Floor of a battery tug's chassis; 60 a year; wet underside. Datum: centreline, and y rearward from the bulkhead's front face.

- Bulkhead at y 0 to 6, tower at 504 to 512, side frames at x ±271 to ±277 as far as y 528: all stand on the floor.
- Front wall's side flanges, x ±326 to ±328, reach back to y 28.
- Side panels' inner faces at x ±328; M4 screws at y 68, 288 and 508, 25 above the underside.
- Two 11 kg packs, 170 × 260, at (±140, 280), each in a 3 mm steel pan that is welded onto the floor and covers any opening under the pack; clamp pegs Ø12 at (±247, 258).
- Lamps at (±304, 328) shine down through lenses 220 × 14; M4 screws 138 fore and aft.
- Axle lugs below: M8 at (±255, 50) and (±255, 106).
- Earth strap below: M4 at (0, 348).
- Strut lug: tab 12 × 20 at (0, 38); its tail pulls up 620 N at y 280.

The floor ties the frame together and carries many small things, so it is one laser-cut S355 sheet, 4 mm thick, folded once along each side. It is tapped, welded in and powder coated.

- The folds stand 38 mm high with their outer faces at ±328, so the side panels lie flat on them and screw into M4 threads.
- Full width starts at y 30, behind the front wall's flanges. Ahead of that a tongue ±277 wide reaches the bulkhead.
- Under each pack is a 120 × 210 opening. The strip left between them is 160 mm wide. Taken as a simple beam 498 mm long, it sees 620 × 498 / 4 / 427 = 180 MPa from the strut lug, about half of S355's yield.
- Lens slots and the lug's slot are cut with small play, so the parts locate themselves.
- Cut edges are broken by 0.3 mm for the hands that reach in.

The part in CadQuery (millimetres):

```python
"""Floor. Here y runs rearward from the tug's nose: the bulkhead's front face, which is the brief's y 0, lies at y = 492. The underside lies on z = 0."""

import cadquery as cq

CLEAR = {3: 3.4, 4: 4.5, 5: 5.5, 6: 6.6, 8: 9, 10: 11, 12: 13}  # ISO 273 clearance holes
TAB_PLAY = 0.2  # tab in its slot
EDGE_BREAK = 0.3  # brushed onto the cut edges of pieces too large to tumble
SKIN = 2  # polished sheet
NOSE_HALF = 280
HOUSE_HALF = 330
HOUSE_FRONT = 490
HOUSE_IN = HOUSE_HALF - SKIN
SKIRT_Z = 126
FOOT_START = 1020
FRONT_FLANGE = 30
SIDE_FLOOR_SCREWS = [(y, 151) for y in (560, 780, 1000)]
GLOW_Y = 820
HEAVY = 12
SHELL_IN, SHELL_GAP = NOSE_HALF - SKIN, 1  # the shell slides over the chassis with this play a side
FRAME_OUT = SHELL_IN - SHELL_GAP
FLOOR_T, FLOOR_FLANGE = 4, 38
BULKHEAD_Y = HOUSE_FRONT + SKIN
LUG_TAB = 20
SWING_Y = 570
SWING_LUG_X = 255
EARTH_AT = (0, 840)
PACK_X = 140
PACK_Y = 772
PACK_W = 170
PACK_L = 260
CLAMP_POST_X = 247
CLAMP_POST_Y = 750
CLAMP_POST_PILOT = 12
LAMP_X = 304
LAMP_SCREW = 138
LAMP_LENS = (220, 14)
PIVOT_LUG_SCREW = 28
STRUT_FOOT = (530, 185)
SIDES = (-1, 1)

LAMP_BOLTS = [(side * LAMP_X, GLOW_Y + end * LAMP_SCREW) for side in SIDES for end in SIDES]
CLAMP_POSTS = [(side * CLAMP_POST_X, CLAMP_POST_Y) for side in SIDES]
SWING_LUG_BOLTS = [(a * SWING_LUG_X, SWING_Y + b * PIVOT_LUG_SCREW) for a in SIDES for b in SIDES]

start = HOUSE_FRONT + FRONT_FLANGE + 2
length = FOOT_START - start


def cut_edge(edge):
    """Whether the laser leaves this edge on a face of the sheet: not across its thickness, nor where a bend begins."""
    across = abs(edge.Length() - FLOOR_T) < 0.001
    bend_line = abs(edge.Length() - length) < 0.001 and edge.Center().z < FLOOR_FLANGE / 2
    return not across and not bend_line


# Bent sheet with an inside radius equal to its thickness
hollow = (
    cq.Workplane("XY", origin=(0, start, FLOOR_T))
    .box(2 * (HOUSE_IN - FLOOR_T), length, FLOOR_FLANGE, centered=(True, False, False))
    .edges("|Y and <Z")
    .fillet(FLOOR_T)
)
front = cq.Workplane("XY", origin=(0, BULKHEAD_Y, 0)).box(
    2 * FRAME_OUT, start - BULKHEAD_Y, FLOOR_T, centered=(True, False, False)
)
floor = (
    cq.Workplane("XY", origin=(0, start, 0))
    .box(2 * HOUSE_IN, length, FLOOR_FLANGE, centered=(True, False, False))
    .edges("|Y and <Z")
    .fillet(2 * FLOOR_T)
    .cut(hollow)
    .union(front)
)

# Openings, whose edges are broken along with the outline
pack_windows = (
    cq.Sketch()
    .push([(side * PACK_X, PACK_Y) for side in SIDES])
    .rect(PACK_W - 50, PACK_L - 50)
    .reset()
    .vertices()
    .fillet(20)
)
openings = (
    cq.Workplane("XY")
    .placeSketch(pack_windows)
    .extrude(FLOOR_T)
    .pushPoints([(side * LAMP_X, GLOW_Y) for side in SIDES])
    .slot2D(LAMP_LENS[0] + 1, LAMP_LENS[1] + 1, 90)
    .extrude(FLOOR_T)
    .pushPoints(CLAMP_POSTS)
    .circle((CLAMP_POST_PILOT + TAB_PLAY) / 2)
    .extrude(FLOOR_T)
    .pushPoints([(0, STRUT_FOOT[0])])
    .rect(HEAVY + TAB_PLAY, LUG_TAB + TAB_PLAY)
    .extrude(FLOOR_T)
)
floor = floor.cut(openings).edges().filter(cut_edge).chamfer(EDGE_BREAK)

# Screw holes keep their sharp edges
floor_screws = (
    cq.Workplane("XY")
    .pushPoints(LAMP_BOLTS + [EARTH_AT])
    .circle(4 / 2)
    .extrude(FLOOR_T)
    .pushPoints(SWING_LUG_BOLTS)
    .circle(CLEAR[8] / 2)
    .extrude(FLOOR_T)
)
side_screws = (
    cq.Workplane("YZ")
    .pushPoints([(y, z - SKIRT_Z) for y, z in SIDE_FLOOR_SCREWS])
    .circle(4 / 2)
    .extrude(HOUSE_IN, both=True)
)

result = floor.cut(floor_screws).cut(side_screws)
```
